- Centres the rotating bell of a drone's outrunner motor and holds it down against the propeller's lift.
- Datum: the bell's top face; distances run downward.
- Bell: 13 mm bore, 5 mm thick. The propeller hub on top has a recess 16.1 mm across and 2.3 mm deep. The hub's M3 centre screw comes down through it on the axis and ends 0.3 mm below the datum.
- Two 6901 bearings, 12 mm bore, at 8 to 14 mm and 35.5 to 41.5 mm, with spacers between.
- A 15.5 mm washer and an M5 × 12 button screw close the stack from below, against the lower bearing's inner ring.
- Load: 150 N of lift. The bell drives the hub directly, so no drive torque passes here.
- Up to 4,440 rpm, in rain and chemical spray.
- 1,600 a year.

Lift tries to pull the bell up off the shaft, and I don't want a press fit alone to resist it. So the shaft has a head, 16 mm across and 2 mm high, over the bell. It fits the hub's recess with 0.3 mm to spare. The seat below it is 13.04 mm, for a press fit in the 13 mm bore that keeps the bell centred.

From there the shaft is 12 mm for both bearings. It ends 0.8 mm inside the lower one, so the washer meets the bearing's ring and not the shaft, and the screw can clamp the stack.

All the seats are turned in one chucking, which keeps them true to each other. Stainless 303 cuts cleanly and stands the spray. An M5 thread, 12 mm deep, enters from below. From the top an 8 mm hole, 22 mm deep, makes room for the tip of the hub's centre screw, which reaches 2.3 mm into it. The hole also takes out about 9 g and leaves nearly 6 mm of solid metal above the screw's drilling.

The part in FreeCAD (millimetres):

```python
"""Motor shaft. z runs upward from the motor's foot; the bell's top face, from which the brief measures downward, lies at z = 45."""

import FreeCAD as App
import Part
from FreeCAD import Vector

BEARING = (12, 24, 6)
BEARING_Z = (3.5, 31)
BELL_TOP = 45
BELL_T = 5
SHAFT_SEAT, SHAFT_HEAD, SHAFT_END = 13, (16, 2), BEARING_Z[0] + 0.8
Z = Vector(0, 0, 1)


def boss(d, start, way, length):
    """A round boss from a point along a direction."""
    return Part.makeCylinder(d / 2, length, Vector(*start), way)


def bore(shape, d, start, way, depth):
    return shape.cut(boss(d, start, way, depth))


def turned(points):
    """An outline of (radius, z), revolved about an upright axis."""
    outline = Part.makePolygon([Vector(r, 0, z) for r, z in points + points[:1]])
    return Part.Face(outline).revolve(Vector(0, 0, 0), Z, 360)


SHAFT_TAP, SHAFT_HOLLOW = (5, 12), (8, 22)
SHAFT_PROFILE = [(0, BELL_TOP + SHAFT_HEAD[1]), (SHAFT_HEAD[0] / 2 - 0.4, BELL_TOP + SHAFT_HEAD[1]), (SHAFT_HEAD[0] / 2, BELL_TOP + SHAFT_HEAD[1] - 0.4), (SHAFT_HEAD[0] / 2, BELL_TOP),
                 (SHAFT_SEAT / 2 + 0.02, BELL_TOP), (SHAFT_SEAT / 2 + 0.02, BELL_TOP - BELL_T + 1), (BEARING[0] / 2, BELL_TOP - BELL_T + 0.3), (BEARING[0] / 2, SHAFT_END + 0.5),
                 (BEARING[0] / 2 - 0.5, SHAFT_END), (0, SHAFT_END)]

shaft = turned(SHAFT_PROFILE)
shaft = bore(shaft, SHAFT_TAP[0], (0, 0, SHAFT_END), Z, SHAFT_TAP[1])
shaft = bore(shaft, 4.2, (0, 0, SHAFT_END), Z, SHAFT_TAP[1] + 3)
shaft = bore(shaft, SHAFT_HOLLOW[0], (0, 0, BELL_TOP + SHAFT_HEAD[1]), -Z, SHAFT_HOLLOW[1])

result = shaft
Part.show(result)
```
